- Closes the left side of a spin coater's cabinet and ties the cabinet to its base plate.
- Datum, in mm: spindle axis and the cabinet's bottom edge; y rearward, z up. The outer face lies 175 left of the axis.
- It meets a folded 304 skin, 1.5 thick, whose inner faces are at y = −275.5 (front), y = 171.5 (rear) and z = 273.5 (deck). A 34° slope joins front and deck, from z = 204 to y = −172.5. Inner bend radius 2.
- Four M4 screws come up through the base plate, 163 left of the axis, at y = −245, −75, 86 and 141. Nobody can hold a nut inside.
- Outside sits a lid switch: two M3 screws at z = 265, y = −126.5 and −103.5. Its two wires enter through a grommet for a 12 mm hole.
- A steel bar welded into the upper rear corner, z = 211.5 to 271.5, brings in 60 N × 0.338 m = 20 N m from the folded-back lid.
- Solvent drips reach the outside. Yearly need: 100.

This wall closes the folded skin and carries the lid's moment down to the base. It is 1.5 mm 304, the same metal and thickness as the skin, so the two weld evenly and polish as one surface. It is laser cut and bent once.

The outline follows the skin's inner faces, 447 mm deep and 273.5 mm high. The wall therefore slips inside the strip, and its face ends flush with the strip's edges.

A 20 mm flange turns inward at the bottom. Its 5.4 mm holes take M4 clinch nuts, as no hand can hold a loose nut there. All clinch nuts in this wall must be the hardened stainless grade, as ordinary ones are too soft to bite into 304. They lie 12 mm from the outer face, so each nut sits on flat metal clear of the bend. The outermost screws are 386 mm apart, so the 20 N m loads them with only 20 / 0.386 = 52 N.

Near the top, two 4.2 mm holes take M3 clinch nuts for the switch. A 12 mm hole beside them, at y = −80, takes the grommet.

The model, in OpenSCAD:

```openscad
// Left wall.

$fn = 96;

// for self-clinching nuts
CLINCH_HOLE_M3 = 4.2;
CLINCH_HOLE_M4 = 5.4;
WIDTH = 350;
HEIGHT = 275;
DECK_L = 346;
SLOPE_RUN = 104;
SLOPE_DROP = 70;
// the welded edges along the side walls are dressed round by hand and drawn square
SHEET = 1.5;
BEND_R = 2;
SIDE_FLANGE = 20;
CABINET_SCREW_X = 163;
CABINET_SCREW_YS = [-245, -75, 86, 141];
REAR_Y = DECK_L / 2;
KNEE_Y = -DECK_L / 2;
FRONT_Y = KNEE_Y - SLOPE_RUN;
SLOPE = atan2(SLOPE_DROP, SLOPE_RUN);
INTERLOCK_Y = -115;
REED_HOLES = 23;
REED_DROP = 10;
GROMMET_Y = -80;
GROMMET_DROP = 13;
GROMMET_HOLE = 12;
REED_SCREW_YS = [for (end = [-1, 1]) INTERLOCK_Y + end * REED_HOLES / 2];
eps = 0.01;

// A rectangle with only its corner at the origin rounded.
module round_cornered(x, y, r) {
    hull() {
        translate([r, r]) circle(r);
        translate([r, 0]) square([x - r, y]);
        translate([0, r]) square([x, y - r]);
    }
}

// A sheet bent square, with its outer corner on the origin.
module angle_section(along_x, along_y, thick, radius = BEND_R) {
    difference() {
        round_cornered(along_x, along_y, radius + thick);
        translate([thick, thick]) round_cornered(along_x, along_y, radius);
    }
}

// The cabinet seen from the side, so far inside its skin.
// It runs on below the floor, so that only the upper corners are round.
module cabinet_profile(inset) {
    knee = inset * tan(SLOPE / 2);
    brow = inset * tan(45 - SLOPE / 2);
    radius = BEND_R + SHEET - inset;
    below = -2 * radius - 1;
    offset(r = radius) offset(delta = -radius)
        polygon([
            [FRONT_Y + inset, below],
            [REAR_Y - inset, below],
            [REAR_Y - inset, HEIGHT - inset],
            [KNEE_Y + knee, HEIGHT - inset],
            [FRONT_Y + inset, HEIGHT - SLOPE_DROP - brow]
        ]);
}

// The left wall before its interlock holes; the outer face lies on x = 0.
module side_wall() {
    difference() {
        intersection() {
            rotate([90, 0, 0])
                linear_extrude(-2 * FRONT_Y, center = true)
                    angle_section(SIDE_FLANGE, HEIGHT, SHEET);
            translate([-eps, 0, 0])
                rotate([90, 0, 90])
                    linear_extrude(SIDE_FLANGE + 2 * eps)
                        cabinet_profile(SHEET);
        }
        for (y = CABINET_SCREW_YS)
            translate([WIDTH / 2 - CABINET_SCREW_X, y, -eps])
                cylinder(d = CLINCH_HOLE_M4, h = SHEET + 2 * eps);
    }
}

difference() {
    side_wall();
    translate([-eps, 0, 0])
        rotate([90, 0, 90])
            linear_extrude(SHEET + 2 * eps) {
                for (y = REED_SCREW_YS)
                    translate([y, HEIGHT - REED_DROP]) circle(d = CLINCH_HOLE_M3);
                translate([GROMMET_Y, HEIGHT - GROMMET_DROP]) circle(d = GROMMET_HOLE);
            }
}
```
